- Inside a laboratory chiller, this wall separates tank and coolant hoses (behind) from mains electronics (in front), which it also carries.
- Datum: bench level, middle of the cabinet's front face; x sideways, y rearward, z up, mm.
- Deck: top at z 289.5, M4 nuts at x -35 and 20, y 112.5. Cable grommets, 26 across, at (-60, 126) and (42, 126).
- Tank: insulation starts at y 175. A stay, face at y 160, takes an M4 screw at x 3.5, z 486, through a 10 mm long spacer between wall and stay.
- Hose joints lie at z 501.
- Power board, 130 × 120: M3 at x ±60, z 330 and 440.
- Heater relay: M4 at x 35, z 476.2 and 523.8. It passes 8.7 A and needs cooling.
- A 9.5 mm drain pipe crosses at x 70, z 310; cable bundles at x -64, z 520 and x -15, z 535. The heater limiter's capillary, 2.5 mm thick with its sleeve, passes over the wall at x -30, z 585. Two M4 earth points.
- Free width: x ±110; cabinet top at z 618.
- In service, a hand may push the top edge rearward with 50 N.
- 1,500 a year.

The wall must stop spray and also take heat from the heater's relay, so I chose aluminium: 2 mm 5052-H32, laser-cut and bent. It conducts well and needs no coat against splashes. At about 1 V drop the relay gives off 8.7 A × 1 V ≈ 9 W. Both faces offer about 0.11 m². Bare aluminium radiates little, so in still air it sheds only about 5 W/m²K, and I expect a mean rise near 9 / (0.11 × 5) = 16 K, still to be tested.

- **Height.** The top edge is at z 610, 109 mm above the hose joints and 8 mm under the cabinet top. With the edge at z 560, 58 mm would stay open over it, and a jet that rises from a joint could pass over the wall to the mains electronics. The limiter's capillary would run into the sheet at z 585, so I ask the limiter's designer to raise it by 28.25 mm, to z 613.25. There it lies on a push-on rubber strip, 2 mm thick over the edge, and 8 − 2 − 2.5 = 3.5 mm stay free above it. The 8 mm over the edge and the 22 mm open at each side may still let glancing spray through, to be tested.
- **Stiffness.** Side flanges 30 mm deep brace the sheet. A 50 N push acts 124 mm above the stay; the flat sheet alone would see 6,200 Nmm / 114 mm³ = 54 MPa across its width, which 5052-H32 bears, and more close to the stay's screw.
- **Foot.** It reaches 45 mm forward, so its screws are on the dry side. Its 28 mm holes clear the deck's grommets.
- **Openings.** Two 22 mm holes take cable grommets, and an 18 mm hole leaves 4 mm round the drain pipe.

The board and relay holes take pressed standoffs and nuts.

CAD program (build123d, mm):

```python
"""Splash shield. Keeps the wet side from the boards, and spreads the heat of the heater's relay.

Drawn lying flat: x is the cabinet's x, y the height above the bench, and z points forward from the wall's rear face at the cabinet's y 150.
"""

from build123d import *

HALF = 113
DEPTH = 390
T, CHASSIS_T = 1.2, 1.5
IN = HALF - 2 * T
CLEAR4 = 4.5
CLINCH3 = 4.2
CLINCH4 = 5.4
EDGE_Y = 13
DECK_Z = 288
DECK_TOP = DECK_Z + CHASSIS_T
TUBE_X = 70
RIM_Z = 470
GASKET_GAP = 2
LID_Z = RIM_Z + GASKET_GAP
DRAIN_Z = 310
SHIELD_Y, SHIELD_T, SHIELD_HALF, SHIELD_TOP, SHIELD_FLANGE, SHIELD_FOOT = 150, 2, 88, 610, 30, 45
SHIELD_FEET = [(x, SHIELD_Y - 37.5) for x in (-35, 20)]
STAY = (3.5, LID_Z + 14)
POWER = (0, 385)
POWER_POSTS = [(POWER[0] + u * 60, POWER[1] + v * 55) for u in (-1, 1) for v in (-1, 1)]
RELAY = (35, 500)
RELAY_SCREWS = [(RELAY[0], RELAY[1] + s * 23.8) for s in (-1, 1)]
DECK_BUSHES, SHIELD_BUSHES, BUSH_HOLE = [(-60, 126), (42, 126)], [(-64, 520), (-15, 535)], 22
X, Y, Z = Vector(1, 0, 0), Vector(0, 1, 0), Vector(0, 0, 1)
CUT, STANDING = Mode.SUBTRACT, (Align.CENTER, Align.CENTER, Align.MIN)
EARTHS = [*[(Vector(-IN, DEPTH - EDGE_Y, z), X, T) for z in (535, 515, 495, 475, 240, 215)], (Vector(-IN, EDGE_Y, 355), X, T),
          *[(Vector(x, SHIELD_Y, z), Y, SHIELD_T) for x, z in ((-66, 475), (-40, 495))],
          *[(Vector(x, y, DECK_Z), -Z, CHASSIS_T) for x, y in ((-60, 370), (-40, 165))]]  # place, normal, sheet


def rod(d, z0, z1, places=((0, 0),), mode=Mode.ADD):
    with Locations(*places), Locations((0, 0, z0)):
        Cylinder(d / 2, z1 - z0, align=STANDING, mode=mode)


def block(size, z0, z1, places=((0, 0),), mode=Mode.ADD, r=0):
    with BuildPart() as one:
        with BuildSketch(Plane.XY.offset(z0)):
            RectangleRounded(*size, r) if r else Rectangle(*size)
        extrude(amount=z1 - z0)
    with Locations(*places):
        add(one.part, mode=mode)


def holes(d, places, t=3):
    rod(d, 0, t, places, CUT)


def flange(start, end, t, height):
    """Bends a flange up (down if negative) from a sheet that lies left of the edge; inside radius t."""
    edge = Vector(end) - Vector(start)
    out = edge.cross(Z)
    with BuildSketch(Plane(Vector(start) + Z * t / 2, out, out.cross(Z * height))) as section:
        with Locations((0, 1.5 * t)):
            Circle(2 * t)
            Circle(t, mode=CUT)
            Rectangle(2 * t, 2 * t, align=(Align.MIN, Align.MAX), mode=Mode.INTERSECT)
        with Locations((t, 1.5 * t)):
            Rectangle(t, abs(height) - 2 * t, align=Align.MIN)
    extrude(section.sketch, edge.length, edge.normalized())


def tray(half, y0, y1, t, sides, near=0, far=0, inset=0):
    """A sheet by its outside sizes, with flanges of the given heights and open corners."""
    x, y0, y1 = half - 2 * t, y0 + 2 * t * bool(near), y1 - 2 * t * bool(far)
    block((2 * x, y1 - y0), 0, t, [(0, (y0 + y1) / 2)])
    a, b = (inset, DEPTH - inset) if inset else (y0, y1)
    for start, end, height in ((x, a), (x, b), sides), ((-x, b), (-x, a), sides), ((-x, y0), (x, y0), near), ((x, y1), (-x, y1), far):
        if height:
            flange(start, end, t, height)


with BuildPart() as part:
    tray(SHIELD_HALF, DECK_TOP, SHIELD_TOP, SHIELD_T, SHIELD_FLANGE, SHIELD_FOOT)
    holes(CLINCH3, POWER_POSTS)
    holes(CLINCH4, RELAY_SCREWS)
    holes(CLEAR4 + 1, [STAY])
    holes(BUSH_HOLE, SHIELD_BUSHES)
    holes(18, [(TUBE_X, DRAIN_Z)])
    holes(4, [(p.X, p.Z) for p, *_ in EARTHS[7:9]])
    with Locations(Plane.XZ.offset(-DECK_TOP - SHIELD_T)):
        holes(CLEAR4, [(x, SHIELD_Y - y) for x, y in SHIELD_FEET])
        holes(BUSH_HOLE + 6, [(x, SHIELD_Y - y) for x, y in DECK_BUSHES])

result = part.part
```
